An idling seam-welding wheel, 16 mm thick with a 50 mm bore, needs an axle that carries 7.85 kN and passes 21 kA at a tenth duty into two plain bearings in conductive grease, just above a water bath. The bearings have 45 mm bores, are 26 mm long and stand 32 mm apart, with the wheel midway between them. The wheel is a wearing part and must come off the axle: an M48 x 1.5 ring nut, 7.9 mm thick, clamps it from one side, and a 4 mm spring pin, 28.5 mm from the axis, keeps it from creeping round. At full seam speed it turns at about 5 rpm, and 30 axles are wanted a year.

The axle is both bearing and conductor, so I turn it from CuCr1Zr, harder than pure copper and still a good conductor. Each journal passes half the current: 10,500 / 1,586 mm² = 6.6 A/mm² in the pulse, which at a tenth duty heats it like a steady 2.1 A/mm².

The diameters step up from one end: 44.94 mm journal, M48 x 1.5 thread, 49.97 mm wheel seat, 64 mm collar. Nut and wheel therefore slide on over the journal. The collar is 7.9 mm thick like the nut, so collar, wheel and nut take 31.8 mm of the 32 mm gap, leaving 0.1 mm on each side.

The weakest section is the 45.7 mm thread relief, just inside the wheel: 3,925 x 24 / (π x 45.7³ / 32) = 10 MPa. The journals bear 3,925 / (45 x 26) = 3.4 MPa and have 0.06 mm of play for the grease.

One 4 mm hole through the collar takes the spring pin. The axle is 92 mm long, with a shallow dish in each end.

The model, in FreeCAD:

```python
"""Lower axle."""

import FreeCAD as App
import Part
from FreeCAD import Vector

SLIP = 0.03
RUN = 0.06
RELIEF_W = 3.15
RELIEF_DROP = 2.3
WHEEL_T = 16
AXLE_D, AXLE_L, AXLE_SEAT_D, AXLE_THREAD, AXLE_COLLAR_D, WHEEL_ROOM = 45, 92, 50, 48, 64, 32
AXLE_DISH = (26, 20, 3)
AXLE_NUT_T = (WHEEL_ROOM - WHEEL_T) / 2 - 0.1
WHEEL_PIN_D = 4
WHEEL_PIN_R = (AXLE_SEAT_D + AXLE_COLLAR_D) / 4


def section(*points):
    """Half the section of a round piece, through (diameter, z)."""
    corners = [Vector(d / 2, 0, z) for d, z in points]
    return Part.Face(Part.makePolygon(corners + corners[:1]))


def fine_thread(d, z0, z1):
    """The section's points for a fine thread from its tip at z0 to its relief at the shoulder z1."""
    way = 1 if z1 > z0 else -1
    return [(d - 2, z0), (d, z0 + way), (d, z1 - way * RELIEF_W), (d - RELIEF_DROP, z1 - way * RELIEF_W), (d - RELIEF_DROP, z1)]


end, room, face, journal, (mouth, floor, deep) = AXLE_L / 2, WHEEL_T / 2 + AXLE_NUT_T, WHEEL_T / 2, AXLE_D - RUN, AXLE_DISH
stub_end = [(0, end - deep), (floor, end - deep), (mouth, end), (journal - 2, end), (journal, end - 1), (journal, room)]
profile = section(
    *stub_end,
    *fine_thread(AXLE_THREAD, room, face - RELIEF_W),
    (AXLE_SEAT_D - SLIP, face - RELIEF_W),
    (AXLE_SEAT_D - SLIP, -face),
    (AXLE_COLLAR_D, -face),
    (AXLE_COLLAR_D, -room),
    *[(d, -z) for d, z in stub_end[::-1]],
)
axle = profile.revolve(Vector(0, 0, 0), Vector(0, 0, 1), 360)
pin_hole = Part.makeCylinder(WHEEL_PIN_D / 2, AXLE_NUT_T, Vector(0, WHEEL_PIN_R, -room))

result = axle.cut(pin_hole)
Part.show(result)
```
